A crossed roller bearing carries the rotating tool flange of a 6 kg robot. Its outer ring must be held in the wrist, and the gap round the flange sealed against spatter and dust.

All positions along the axis from the wrist's front face, forward positive:
- Bearing outer ring: 76 mm outside, front face at −2, in a 76 mm bore.
- Wrist face: 102 mm across, six M4 threads on an 89 mm circle.
- Rotating flange: 65 mm diameter from −2 forward.
- Lip seal to be housed: 65 x 75 x 7 mm.
- A rotating disc of 100 mm begins at 22. For zeroing, a 4 mm pin comes through it at 44 mm radius, midway between two threads, and must find a hole.
- Tilting moment through the bearing: 54 N m at peak.

Quantity: 1,500 a year.

Clamping must act on the bearing ring, not on the wrist's face. So the spigot is 2.2 mm long where the ring lies 2 mm deep, and 0.2 mm stays open under the flange when the screws are tight. Liquid gasket fills that gap.

Everything else is round, so the piece is turned from 6061-T6, then drilled and counterbored. It is 100 mm across and ends 16 mm ahead of the wrist, 6 mm short of the rotating disc. The bore is 71 mm at the bearing, 3 mm clear of the flange, and 75 mm over the front 7 mm for the seal.

The tilting moment loads one screw with up to 4 × 54/(6 × 0.089) = 404 N, which is little for an M4. Heads sink into 8 mm counterbores. These leave 3 mm of wall to the seal and 1.5 mm to the outside. A reamed 4 mm hole, 8 mm deep, takes the zeroing pin.

The model, in CadQuery:

```python
"""Bearing retainer. z runs forward along the flange's axis, and the wrist's front face lies at z = 100."""

import cadquery as cq

EASE = 0.04
DRAW_GAP = 0.2  # left beside a bearing ring, so that the screws clamp the ring
CLEAR = 4.5
DOWEL = 4

J6_ZERO = (0, 44)
RING_END = 100

RETAINER = [
    (76 / 2 - EASE, 98),
    (76 / 2 - EASE, RING_END + DRAW_GAP),
    (100 / 2, RING_END + DRAW_GAP),
    (100 / 2, 116),
    (75 / 2, 116),
    (75 / 2, 109),
    (71 / 2, 109),
    (71 / 2, 98),
]


def outside_corner(edge):
    """All round edges but the two in the inward corners, under the flange and at the bore's step."""
    return not (37 < edge.radius() < 39 and 99 < edge.Center().z < 110)


piece = (
    cq.Workplane("XZ")
    .polyline(RETAINER)
    .close()
    .revolve(360, (0, 0, 0), (0, 1, 0))
    .edges("%CIRCLE")
    .filter(outside_corner)
    .chamfer(0.4)
)

# screws
piece = (
    piece.faces(">Z")
    .workplane(origin=(0, 0, 116))
    .polarArray(89 / 2, 0, 360, 6)
    .cboreHole(CLEAR, 8, 7)
)

# dowel
piece = (
    piece.faces(">Z")
    .workplane(origin=(0, 0, 116))
    .pushPoints([J6_ZERO])
    .hole(DOWEL, 8)
)

result = piece
```
